An adult shirt is pulled hem first over the outer end of this board and printed over at least 350 x 350 mm, through a screen 4 mm above it; six boards to a press make 1800 a year, used indoors with wet ink. Measured from the press's axis, the board rests on a 50 mm wide arm that ends at 890 mm and on a 4 mm bracket with holes for 4.8 x 16 mm screws at 620, 740 and 860 mm, 62 mm to each side; the screen's clamp reaches out to 545 mm and hangs 2 mm below the printing face, and nothing may pass 1250 mm. A squeegee presses with 150 N anywhere, even at the outer tip, which must sink less than 3 mm, 0.9 mm of it already taken by the arm.

A flat face that wipes clean of ink points to melamine-faced MDF, routed to shape and painted on its cut edge.

The board starts at 565 mm, 20 mm clear of the clamp, and ends at 1115 mm. It keeps its full 450 mm width over 413 mm of length, which holds the print area with a margin. The last 54 mm form a neck, 116 mm wide at its middle, that lies in the shirt's collar. Corners are rounded by 25 to 45 mm so that cloth slides over them.

Stiffness sets the 18 mm thickness. The tip overhangs the arm by 225 mm and, at a modulus of 2500 MPa, bends at least 150 x 225³ / (3 x 2500 x 218 700) = 1.0 mm. A 12 mm board would bend 3.5 mm and fail by itself.

Six pilot holes, 3.5 mm wide and 14 mm deep, take the screws and leave 4 mm under the printing face.

The model, in build123d:

```python
"""Platen. A shirt board with shoulders and neck. x = 0 is its inner end, 565 mm from the press's axis; z = 0 is its underside."""

from build123d import *

PLATEN_L = 550
PLATEN_W = 450
PLATEN_T = 18
PLATEN_SIDE = ((0, PLATEN_W / 2, 25), (478, PLATEN_W / 2, 45), (496, 66, 30), (PLATEN_L, 50, 25))  # x, y, corner radius
BRACKET_X = 175
BOARD_SCREWS = [(x, y) for x in (-120, 0, 120) for y in (-62, 62)]
PILOT_D, PILOT_DEPTH = 3.5, 14
DOWN = Rot(180, 0, 0)

corners = [(x, -y, r) for x, y, r in PLATEN_SIDE] + list(PLATEN_SIDE[::-1])
with BuildPart() as part:
    with BuildSketch() as sketch:
        Polygon(*[(x, y) for x, y, _ in corners], align=None)
        for x, y, r in corners:
            fillet(sketch.vertices().sort_by_distance((x, y))[0], r)
    extrude(amount=PLATEN_T)
    with Locations(Pos(BRACKET_X, 0) * DOWN), Locations(*BOARD_SCREWS):
        Hole(PILOT_D / 2, PILOT_DEPTH)

result = part.part
```
